- In a brace joint, a disc turns up to 130° over a fixed base. Its curved stop slot would be open towards the wearer; this part must shut it to fingers and cloth at every angle.
- Datum: the base's top face, with the pivot's axis as centre.
- The disc's near face is 1.8 mm above; the disc is 82 mm across.
- The slot is 11.6 mm wide on a 33 mm radius.
- Two fixed round collars cross the gap: 19 mm at the centre, and 10.1 mm at a radius of 33 mm.
- Beyond the gap, the 10.1 mm collar is topped by a sleeve 11.1 mm across. It is fitted first, so this part must pass over it.
- A rim that turns with the disc, 82.3 mm inside, reaches down to 0.5 mm above the base's face.
- Load: a finger's push only. No grease is allowed.
- 2,000 a year, indoors, with lint about.

Only a sheet fits in 1.8 mm. I take 1.5 mm acetal, which leaves 0.3 mm free and glides on the disc without grease if a finger presses it there. Laser cutting gives the disc and both holes in one pass.

It needs no fastening. The centre hole is 19.3 mm on the 19 mm collar and locates it. The second hole is 11.4 mm, to pass over the 11.1 mm sleeve with 0.3 mm to spare. On the 10.1 mm collar, that looser fit stops it turning and takes up position errors.

The slot reaches out to 33 + 5.8 = 38.8 mm. An outside diameter of 81.4 mm covers it by 1.9 mm and still clears the turning rim by 0.3 mm when the centre hole's play is used up. The rim overlaps the edge, which helps to keep cloth out.

CAD program (build123d, mm):

```python
"""Guard."""

import functools
from build123d import *

GUARD_T = 1.5
GUARD_D = 81.4
GUARD_HOLES = (19.3, 11.4)
STOP_R = 33


def guard_flat():
    with BuildSketch() as flat:
        Circle(GUARD_D / 2)
        for y, d in zip((0, STOP_R), GUARD_HOLES):
            with Locations((0, y)):
                Circle(d / 2, mode=Mode.SUBTRACT)
    return flat.sketch


@functools.cache
def make_guard():
    """It lies loose round the collars of pivot and stop pin, and shuts the stop slot against fingers and cloth. Pressed, it glides on the disc.
    Drawn about its mid-thickness: as it lies on the base, z = 0 is 0.75 above the base's top face."""
    with BuildPart() as guard:
        extrude(guard_flat(), GUARD_T / 2, both=True)
    return guard.part


result = make_guard()
```
